Datum: aircraft's middle, x forward, heights from the ground.
- Belly unit of a small quadcopter; it holds the video electronics and carries the tilting camera head. 100,000 a year; the shop's moulds have no side slides.
- Bay in the body: rear wall x = 22.3, 32.4 wide, flat roof at 23.6; from x = 66.5 forward, the middle 22 mm of the roof rises to 29.8 for the camera head. Two 1.4 × 5 screws go up at (53.5, ±17.9), each in a round-ended side pocket 5.7 wide that reaches out to y = ±20.7.
- Camera head: tilt axis x = 79, height 21.5; trunnions 4 across, ends at ±13.2. Its sides are at ±10.2, and a 1.0 mm O-ring on each trunnion must be squeezed to 0.8. It reaches 9.5 rearward and 13 forward as it swings; a 6 mm wide flex leaves it to the rear.
- Video board: 38.7 × 28.8 × 0.8, underside at 18, screws at (31.9, −5.5) and (65.1, ±10). It runs warm.
- Downward camera: 6.5 square, 3.4 lens barrel, at x = 28.4; must sit square.
- Antenna: sleeve 4.4 across, 28.7 long, away from the board's copper; a whip 0.9 thick leaves its rear end.

An open-topped tray lets everything be laid in from above, and the bay's roof then closes it. ABS moulded with 1.0 mm walls is enough, since the housing carries only small parts.

Two cheeks reach forward beside the camera head, with inner faces at ±11. That leaves 0.8 mm for each O-ring, the squeeze that holds the tilt. The trunnions drop into U-shaped seats, open at the top and so moulded without slides. The bay's roof passes 0.1 above them and keeps them in. A notch in the front wall lets the flex through.

Three bosses carry the board at 18. Two ribs 6.6 mm apart square the downward camera over its window. The antenna lies in the body above the bay's roof, whip and all, at least 10 mm from the board and from other wiring. In the half-round hoops under the floor, 2.2 mm below the board, its sleeve would lie wholly under the board, and copper so near detunes it and costs range. The body's designer is asked for a seat up there, 4.4 across and 28.7 long with 27 mm more for the whip, and for a way through the roof, 4 mm wide, so that the antenna's lead and its plug come down to the board. The lead needs slack enough to be plugged in before the housing goes up into its bay. Both rows of hoops stay empty and are closed at their ends; the windows between them let air through. Small holes between the fins on the underside let heat out. Round ears take the screws, with 1.2 mm of plastic under each head.

The model, in FreeCAD:

```python
"""Module housing."""

import math
import FreeCAD as App
import Part
from FreeCAD import Vector

SEAM = 31  # the ears' screw holes are cut up to here, well past the tray's top
WALL = 1.2
THIN_WALL = 1.0
DRAFT = 0.7
SCREW_WELL = 3.0
SCREW_CLEAR = 1.5
SCREW_PILOT = 1.1
BOSS_D = 3.1
MODULE_REAR, MODULE_FRONT, MODULE_HALF, MODULE_CORNER, MODULE_LOW, MODULE_TOP = 22.5, 69.2, 16, 3, 13.6, 23.6
EAR, EAR_R = (53.5, 17.9), 2.7
HOOP_Y, HOOP_R, HOOPS = 12.1, 3.2, [(28.3, 34.6), (38.4, 43.5), (47.4, 52.9), (56.8, 62)]
FIN_PITCH, VENT_D, VENT_STEP = 2.8, 1.2, 4
LENS_X, LENS_BOSS_D, LENS_RING_D, LENS_D = 28.4, 9, 6.4, 3.6
VIDEO_SCREWS = [(31.9, -5.5), (65.1, 10), (65.1, -10)]
VIDEO_Z = 18
DOWN_CAMERA = 6.5
CAMERA_PLAY = 0.1
CHEEK_IN, CHEEK_OUT, CHEEK_END, CHEEK_LOW = 11, 15, 83.3, 15.5
TILT_X = 79
TILT_Z = 21.5
TRUNNION_D = 4
HEAD_FLAT = 2.2
FLEX_SILL = TILT_Z - HEAD_FLAT + 0.3


def tan(degrees):
    return math.tan(math.radians(degrees))


def lean(z0, z1, draft=DRAFT):
    """How far a drafted side moves inward from z0 to z1."""
    return abs(z1 - z0) * tan(draft)


def polar(radius, degrees, centre=(0, 0)):
    return centre[0] + radius * math.cos(math.radians(degrees)), centre[1] + radius * math.sin(math.radians(degrees))


def pair(x, y):
    return [(x, y), (x, -y)]


def oblong(x0, x1, y0, y1):
    return [(x1, y1), (x0, y1), (x0, y0), (x1, y0)]


def moved_in(corners, inset):
    """Anticlockwise corners (u, v[, radius]) with every side moved inward."""
    moved = []
    for a, b, c in zip([corners[-1], *corners], corners, [*corners[1:], corners[0]]):
        here = Vector(*b[:2])
        p, q = (here - Vector(*a[:2])).normalize(), (Vector(*c[:2]) - here).normalize()
        here = here + Vector(-p.y - q.y, p.x + q.x, 0) * (inset / (1 + p.dot(q)))
        radius = b[2] if len(b) > 2 else 0
        moved.append((here.x, here.y, max(radius - inset * math.copysign(1, p.cross(q).z), 0.4) if radius else 0))
    return moved


def outline(corners, inset=0):
    """The closed line round these corners, each rounded by its radius."""
    corners, turns = moved_in(corners, inset), []
    for a, b, c in zip([corners[-1], *corners], corners, [*corners[1:], corners[0]]):
        here = Vector(*b[:2])
        p, q = (Vector(*a[:2]) - here).normalize(), (Vector(*c[:2]) - here).normalize()
        half = p.getAngle(q) / 2
        reach, bulge = b[2] / math.tan(half), b[2] / math.sin(half) - b[2]
        turns.append((here + p * reach, here + (p + q).normalize() * bulge, here + q * reach) if b[2] else (here,))
    edges = []
    for turn, following in zip(turns, [*turns[1:], turns[0]]):
        if len(turn) == 3:
            edges.append(Part.Arc(*turn).toShape())
        edges.append(Part.LineSegment(turn[-1], following[0]).toShape())
    return Part.Wire(edges)


def lever(radius, length, inset=0):
    """The outline of a bar along +x with a round end about the origin."""
    radius -= inset
    length -= inset
    top, bottom = Vector(0, radius, 0), Vector(0, -radius, 0)
    sides = Part.makePolygon([bottom, Vector(length, -radius, 0), Vector(length, radius, 0), top])
    return Part.Wire([Part.Arc(top, Vector(-radius, 0, 0), bottom).toShape(), *sides.Edges])


def trough(u, v, radius, height, flare=0):
    """A U round (u, v), shut at this height above its centre."""
    left, right = Vector(*polar(radius, 180 + flare, (u, v))), Vector(*polar(radius, -flare, (u, v)))
    wide = radius / math.cos(math.radians(flare)) + height * tan(flare)
    sides = Part.makePolygon([right, Vector(u + wide, v + height, 0), Vector(u - wide, v + height, 0), left])
    return Part.Wire([Part.Arc(left, Vector(u, v - radius, 0), right).toShape(), *sides.Edges])


def prism(near, far, z0, z1):
    """A drafted solid from one outline at z0 to another at z1."""
    return Part.makeLoft([near.translated(Vector(0, 0, z0)), far.translated(Vector(0, 0, z1))], True, True)


def across(line, y0, y1):
    """A side view (x, z) drawn across the body."""
    line.Placement = App.Placement(Vector(0, y0, 0), App.Rotation(Vector(1, 0, 0), 90))
    return Part.Face(line).extrude(Vector(0, y1 - y0, 0))


def along(line, x0, x1):
    """An end view (y, z) drawn along the body."""
    line.Placement = App.Placement(Vector(x0, 0, 0), App.Rotation(Vector(1, 1, 1), 120))
    return Part.Face(line).extrude(Vector(x1 - x0, 0, 0))


def turned(line, at=(0, 0)):
    """A half section (r, z) turned about an upright axis."""
    line.Placement = App.Placement(Vector(0, 0, 0), App.Rotation(Vector(1, 0, 0), 90))
    return Part.Face(line).revolve(Vector(0, 0, 0), Vector(0, 0, 1), 360).translated(Vector(*at))


def pin(at, z0, z1, d):
    return Part.makeCylinder(d / 2, abs(z1 - z0), Vector(*at, min(z0, z1)))


def boss(at, z0, z1, d):
    """A drafted boss or core pin that grows from z0 and is d across at its free end z1."""
    return Part.makeCone(d / 2 + lean(z0, z1), d / 2, abs(z1 - z0), Vector(*at, z0), Vector(0, 0, z1 - z0))


def rib(a, b, z0, z1, thickness=THIN_WALL):
    """A drafted rib from a to b that grows from z0 to its free edge z1."""
    run = Vector(*b) - Vector(*a)
    plan = oblong(0, run.Length, -thickness / 2, thickness / 2)
    bar = prism(outline(plan, -lean(z0, z1)), outline(plan), z0, z1)
    return bar.rotated(Vector(0, 0, 0), Vector(0, 0, 1), math.degrees(math.atan2(run.y, run.x))).translated(Vector(*a))


def ears(z0, z1, radius):
    """A round-ended lug on each side of the module, this wide at z1."""
    draft = lean(z0, z1)
    length = EAR[1] - MODULE_HALF + 0.7
    lug = prism(lever(radius + draft, length), lever(radius + draft, length, draft), z0, z1)
    return [lug.rotated(Vector(0, 0, 0), Vector(0, 0, 1), -math.copysign(90, y)).translated(Vector(x, y, 0)) for x, y in pair(*EAR)]


def module_body(inset=0):
    plan = [(MODULE_FRONT, MODULE_HALF, 0), (MODULE_REAR, MODULE_HALF, MODULE_CORNER), (MODULE_REAR, -MODULE_HALF, MODULE_CORNER), (MODULE_FRONT, -MODULE_HALF, 0)]
    top, low = MODULE_TOP + bool(inset), MODULE_LOW + inset
    tray = prism(outline(plan, inset), outline(plan, inset + lean(top, low)), top, low)
    side = [(CHEEK_END + 0.3, top + 2), (MODULE_FRONT - 4, top + 2), (MODULE_FRONT - 4, CHEEK_LOW), (CHEEK_END, CHEEK_LOW, 6)]
    cheeks = []
    for way in (1, -1):
        y0, y1 = sorted((way * CHEEK_IN, way * CHEEK_OUT))
        end = outline([(y1, top + 2 * inset), (y0, top + 2 * inset), (y0 + 0.1, CHEEK_LOW - 0.01, 1.2), (y1 - 0.1, CHEEK_LOW - 0.01, 1.2)], inset)
        cheeks.append(across(outline(side, inset), y0 - 1, y1 + 1).common(along(end, MODULE_FRONT - 3, CHEEK_END + 1)))
    troughs = [along(trough(y, MODULE_LOW, HOOP_R - inset, THIN_WALL / 2 + inset), HOOPS[0][0] + inset, HOOPS[-1][1] - inset) for _, y in pair(0, HOOP_Y)]
    return tray.fuse([*cheeks, *troughs]).removeSplitter()


def ear_wells():
    return [boss(at, MODULE_LOW - 1, MODULE_TOP - WALL, SCREW_WELL - 0.2) for at in pair(*EAR)]


def module_notches():
    seat = trough(TILT_X, TILT_Z, TRUNNION_D / 2 + 0.1, 3, 4)
    flex = oblong(MODULE_FRONT - 2, MODULE_FRONT + 3, -3.7, 3.7)
    z0 = MODULE_TOP + 1
    return [across(seat, -CHEEK_IN - 1.6, CHEEK_IN + 1.6), prism(outline(flex), outline(flex, lean(z0, FLEX_SILL, 2)), z0, FLEX_SILL)]


floor = MODULE_LOW + THIN_WALL / 2
room = module_body(THIN_WALL + 0.0) if False else module_body(THIN_WALL)
room = room.cut([boss(at, floor, VIDEO_Z, BOSS_D) for at in VIDEO_SCREWS])
# Two ribs that square the downward camera
seat = (DOWN_CAMERA + CAMERA_PLAY) / 2
room = room.cut([rib(*pair(LENS_X + way * (seat + t / 2), 2.5), floor, MODULE_LOW + 2.6, t) for way, t in ((1, THIN_WALL), (-1, 1.9))])

lens_boss = turned(outline([(0, MODULE_LOW - 1.8), (LENS_RING_D / 2, MODULE_LOW - 1.8, 0.3), (LENS_RING_D / 2 + 0.1, MODULE_LOW - 0.8), (LENS_BOSS_D / 2, MODULE_LOW - 0.8, 0.3),
                            (LENS_BOSS_D / 2 + 0.1, floor), (0, floor)]), (LENS_X, 0))
housing = module_body().fuse([*ears(MODULE_TOP, MODULE_LOW + 0.2, EAR_R - 0.12), lens_boss]).removeSplitter()
housing = housing.cut(room)
housing = housing.cut([*ear_wells(), *(pin(at, MODULE_LOW, SEAM, SCREW_CLEAR) for at in pair(*EAR))])
# Seat and window of the downward camera
housing = housing.cut([pin((LENS_X, 0), MODULE_LOW - 0.8, VIDEO_Z - 2, LENS_D + 1.2), pin((LENS_X, 0), MODULE_LOW - 2, MODULE_LOW, LENS_D)])
# Fins, vents, and the windows between the hoops, which stay empty: the antenna lies in the body
fin_low = MODULE_LOW - 0.6
fins = [Part.makeBox(MODULE_FRONT - 0.2 - start, 0.8, floor - fin_low, Vector(start, y - 0.4, fin_low))
        for row, start in ((0.5, 34.6), (1.5, 33.6), (2.5, MODULE_REAR + 0.8)) for _, y in pair(0, row * FIN_PITCH)]
housing = housing.fuse(fins).removeSplitter()
hoop_low = MODULE_LOW - HOOP_R - 1
housing = housing.cut([pin((37.5 - row % 2 * VENT_STEP / 2 + VENT_STEP * k, row * FIN_PITCH), hoop_low, hoop_low + HOOP_R + THIN_WALL + 1.5, VENT_D)
                       for row in range(-2, 3) for k in range(7)])
housing = housing.cut([Part.makeBox(end - start, 2 * HOOP_R + 0.2, HOOP_R + 1, Vector(start, y - HOOP_R - 0.1, hoop_low))
                       for (_, start), (end, _) in zip(HOOPS, HOOPS[1:]) for _, y in pair(0, HOOP_Y)])
housing = housing.cut([cut for at in VIDEO_SCREWS for cut in (pin(at, MODULE_LOW, VIDEO_Z + 1, SCREW_PILOT), pin(at, MODULE_LOW - 0.3, MODULE_LOW + 0.4, 2))])
# Trunnion seats and the notch for the camera's flex
housing = housing.cut(module_notches())

result = housing.removeSplitter()
Part.show(result)
```
